Sliding jaw of an air gripper, which is also its own cylinder, over a fixed piston. 900 a year. Datum: gripper axis (radius r) and robot face (z); jaw open, 20 mm from shut. Sizes in mm.

- Guide: channel 32.6 wide, floor z 22.8; grooves 1.375 high at z 27, 31, 35, 38.975 across.
- Piston: oval, 27.7 × 14.2, r 42 to 47.5, z 31.6; its stop pad reaches r 41.5.
- Two 6 mm rods, 13.5 apart, come from a hub face at r 14, which steps back to r 10 above z 38.3. Each needs a 1.5 mm cord seal and a 9.24 × 2.5 bush.
- End plate, 2.5 thick, outer face r 74: M2 screws at ±13.5, ±6.
- Jaw pin, 4.01, from below at r 38.
- Cover underside z 40.4; its 22 wide notch starts at r 31.3.
- Finger: face z 52, centre r 63; two M4 in 7 mm sleeves, 12.5 apart.
- Switch magnets, 3 × 2, both sides.
- 8 bar; up to 167 N, 100 above the finger face.

Hard teeth, a smooth bore and tough threads in one piece point to 16MnCr5, milled, case hardened to 58 HRC with the threads masked, and then ground.

The body is 37 mm long and 17.2 high. An oval bore of 28 × 14.5 mm fits the piston and leaves 1.35 mm above and below. At 8 bar that wall sees about 60 MPa over its 13.5 mm flat. The inner wall is 7 mm, enough for bush, seal and jaw pin, and it meets the piston's pad as the open stop.

Three teeth a side, 1.355 mm thick, share the finger's moment and run with 0.02 mm of play. Two grease pockets cross them on each side.

The finger block is 22 × 18 mm and overhangs the end plate, flush with its face. A lip 4 mm long at the inner end covers the notch when open. On each side two magnet pockets lie 4.5 mm apart. The block also has four M2.5 threads and a 2.5 mm cross hole.

The model, in CadQuery:

```python
"""Jaw: x runs outward from its inner face (r 34.5 when open), y and z from the cylinder's axis (31.6 above the robot face)."""

from math import radians, tan
import cadquery as cq

PITCH = {2: 0.4, 2.5: 0.45, 3: 0.5, 4: 0.7, 5: 0.8, 6: 1}  # ISO 261, coarse
FINGER_M = 4
AUX_M = 2.5
SMALL_M = 2
DRILL_POINT = 140
LEAD_IN = 0.3
EDGE = 0.4
GROOVE_W, GROOVE_SPAN = 1.4, 39  # square flanks
GROOVE_Z, GROOVE_PITCH = 31, 4
GROOVE_ZS = [GROOVE_Z + k * GROOVE_PITCH for k in (-1, 0, 1)]
SMALL_TAP = 5.2
AXIS_Z = 31.6
JAW_L, JAW_W, JAW_H = 37, 32.2, 17.2
GUIDE_PLAY = 0.045  # hard anodising leaves 0.02; the teeth are ground to suit their housing
TOOTH_T, TOOTH_SPAN = GROOVE_W - GUIDE_PLAY, GROOVE_SPAN - GUIDE_PLAY
TOOTH_LEAD = 0.5  # tumbling rounds the flanks' ends as well
GREASE_D, GREASE_DEPTH = 7, 1.5  # two grease pockets across the teeth of each side
LIP_L, LIP_T = 4, 1.5  # shuts the cover's notch when open
BLOCK_X, BLOCK_L, BLOCK_W, BLOCK_TOP, BLOCK_CORNER = 28.5, 22, 18, 20.4, 1
BLOCK_FOOT_R = 0.8
FINGER_PITCH, SLEEVE_D = 12.5, 7  # seats for 7 h7 centring sleeves
SLEEVE_DEPTH, FINGER_TAP = 2.5, 9  # M4
AUX_PITCH = 12  # M2.5
AUX_TAP = 5
CROSS_D, CROSS_DROP = 2.5, 4
MAGNET_D = 3
MAGNET_X = 18
MAGNET_Z = 6.2
MAGNET_PITCH = 4.5  # a pair to a side, one north and one south outward: their field runs along the jaw's travel
MAGNET_PLAY, MAGNET_DEPTH = 0.1, 2.2
OVAL_W, OVAL_H = 28, 14.5  # ground after the quench and polished to Ra 0.2
OVAL_FLAT = OVAL_W - OVAL_H
WALL_T = 7  # the jaw's inner wall
MOUTH_L, MOUTH_ANGLE = 0.6, 30  # lead-in for the seals
GLAND_W = 2
END_SCREW_Y, END_SCREW_Z = 13.5, 6
BUSH_D = 9.2
BUSH_L = 2.5
ROD_GLAND_D, ROD_PASS_D = 8.65, 6.6  # 12% squeeze; the fitted seal's bore is 5.65
PIN_D = 4
PIVOT_D = PIN_D + 0.01
JAW_PIN_X = WALL_T / 2
JAW_PIN_SEAT = 6.5
JAW_PIN_GRIP = 0.02


def point_length(d):
    return d / 2 / tan(radians(DRILL_POINT / 2))


def tap_drill(size, depth, pitch=None):
    """Diameter and full depth of the drilled hole under a blind thread."""
    pitch = pitch or PITCH[size]
    return round(size - pitch, 2), depth + 1.6 * pitch


ROD_YS = (-OVAL_FLAT / 2, OVAL_FLAT / 2)  # opening, closing: on the axes of the bore's round ends
GREASE_POCKETS = [(k * JAW_L / 3, j * ((TOOTH_SPAN + GREASE_D) / 2 - GREASE_DEPTH)) for j in (-1, 1) for k in (1, 2)]
MAGNETS = [(MAGNET_X + i * MAGNET_PITCH / 2, 0) for i in (-1, 1)]
END_SCREWS = [(i * END_SCREW_Y, j * END_SCREW_Z) for i, j in ((1, 1), (-1, 1), (-1, -1), (1, -1))]
FINGER_HOLES = [(BLOCK_X + i * FINGER_PITCH / 2, 0) for i in (-1, 1)]
AUX_HOLES = [(x, j * AUX_PITCH / 2) for x, _ in FINGER_HOLES for j in (-1, 1)]


def level(z):
    return cq.Workplane("XY", origin=(0, 0, z))


def flank(side, y, z):
    """Workplane facing outward on one side of the jaw, with x along the jaw."""
    return cq.Workplane(cq.Plane((0, side * y, z), (1, 0, 0), (0, side, 0)))


def drilled(places, *steps, mouth=0, point=True):
    """Holes along -z in steps of (diameter, depth), with a 90 degree mouth and the drill's point."""
    first = steps[0][0]
    rim, top = [(0, 0), (max(mouth, first) / 2, 0)], max(mouth - first, 0) / 2
    for d, depth in steps:
        rim += [(d / 2, top), (d / 2, depth)]
        top = depth
    rim.append((0, top + point * point_length(steps[-1][0])))
    section = cq.Workplane("XZ").polyline([(r, -z) for r, z in dict.fromkeys(rim)]).close()
    hole = section.revolve(360, (0, 0, 0), (0, 1, 0)).val()
    return places.eachpoint(lambda loc: hole.moved(loc), True)


def tapped(places, size, depth):
    return drilled(places, (size, depth), tap_drill(size, depth), mouth=size + EDGE)


deck = JAW_H / 2
jaw = cq.Workplane("XY").box(JAW_L, JAW_W, JAW_H, centered=(False, True, True))

tooth = (
    cq.Workplane("XY")
    .box(JAW_L, TOOTH_SPAN, TOOTH_T, centered=(False, True, True))
    .edges("|Z")
    .chamfer(TOOTH_LEAD)
    .cut(cq.Workplane("XY").pushPoints(GREASE_POCKETS).circle(GREASE_D / 2).extrude(TOOTH_T, both=True))
)
for z in GROOVE_ZS:
    jaw = jaw.union(tooth.translate((0, 0, z - AXIS_Z)))

jaw = jaw.union(cq.Workplane("XY").box(LIP_L, JAW_W, LIP_T).translate((-LIP_L / 2, 0, deck - LIP_T / 2)))

# Finger block: blended into the deck, and reaching out over the end plate
block = (
    cq.Workplane("XY", origin=(BLOCK_X, 0, deck))
    .box(BLOCK_L, BLOCK_W, BLOCK_TOP - deck, centered=(True, True, False))
    .edges("|Z and <X")
    .fillet(BLOCK_CORNER)
    .edges("|Z and >X")
    .chamfer(EDGE)
)
foot = block.intersect(cq.Workplane("XY").box(JAW_L, JAW_W, 3 * BLOCK_TOP, centered=(False, True, True)))
jaw = (
    jaw.union(foot)
    .edges(
        cq.selectors.BoxSelector(
            (BLOCK_X - BLOCK_L / 2 - 0.1, -BLOCK_W / 2 - 0.1, deck - 0.1),
            (JAW_L + 0.1, BLOCK_W / 2 + 0.1, deck + 0.1),
            boundingbox=True,
        )
    )
    .fillet(BLOCK_FOOT_R)
    .union(block)
    .faces(">Z")
    .edges()
    .chamfer(EDGE)
)
jaw = jaw.cut(
    drilled(
        level(BLOCK_TOP).pushPoints(FINGER_HOLES),
        (SLEEVE_D, SLEEVE_DEPTH),
        (FINGER_M, FINGER_TAP),
        tap_drill(FINGER_M, FINGER_TAP),
        mouth=SLEEVE_D + 2 * LEAD_IN,
    )
)
jaw = jaw.cut(tapped(level(BLOCK_TOP).pushPoints(AUX_HOLES), AUX_M, AUX_TAP))
for side in (-1, 1):
    cross = flank(side, BLOCK_W / 2, BLOCK_TOP - CROSS_DROP).pushPoints([(BLOCK_X, 0)])
    jaw = jaw.cut(drilled(cross, (CROSS_D, BLOCK_W / 2), mouth=CROSS_D + 2 * LEAD_IN, point=False))

# Cylinder bore, and a bush seat and seal gland for each rod
bore = cq.Workplane("YZ", origin=(WALL_T, 0, 0)).slot2D(OVAL_W, OVAL_H).extrude(JAW_L - WALL_T)
flare_h = OVAL_H + 2 * MOUTH_L * tan(radians(MOUTH_ANGLE))
flare = (
    cq.Workplane("ZY", origin=(JAW_L, 0, 0))
    .slot2D(OVAL_FLAT + flare_h, flare_h, 90)
    .extrude(2 * MOUTH_L, taper=MOUTH_ANGLE)
)
jaw = jaw.cut(bore).cut(flare)
jaw = jaw.cut(tapped(cq.Workplane("YZ", origin=(JAW_L, 0, 0)).pushPoints(END_SCREWS), SMALL_M, SMALL_TAP))
jaw = jaw.cut(
    drilled(
        cq.Workplane("ZY").pushPoints([(0, y) for y in ROD_YS]),
        (BUSH_D, BUSH_L),
        (ROD_GLAND_D, BUSH_L + GLAND_W),
        (ROD_PASS_D, WALL_T),
        mouth=BUSH_D + 2 * LEAD_IN,
    )
)
jaw = jaw.cut(
    drilled(
        cq.Workplane("YX", origin=(0, 0, -deck)).pushPoints([(0, JAW_PIN_X)]),
        (PIVOT_D - JAW_PIN_GRIP, JAW_PIN_SEAT),
        mouth=PIN_D + 2 * LEAD_IN,
        point=False,
    )
)
for side in (-1, 1):
    magnets = flank(side, JAW_W / 2, MAGNET_Z).pushPoints(MAGNETS)
    jaw = jaw.cut(drilled(magnets, (MAGNET_D + MAGNET_PLAY, MAGNET_DEPTH)))

result = jaw
```
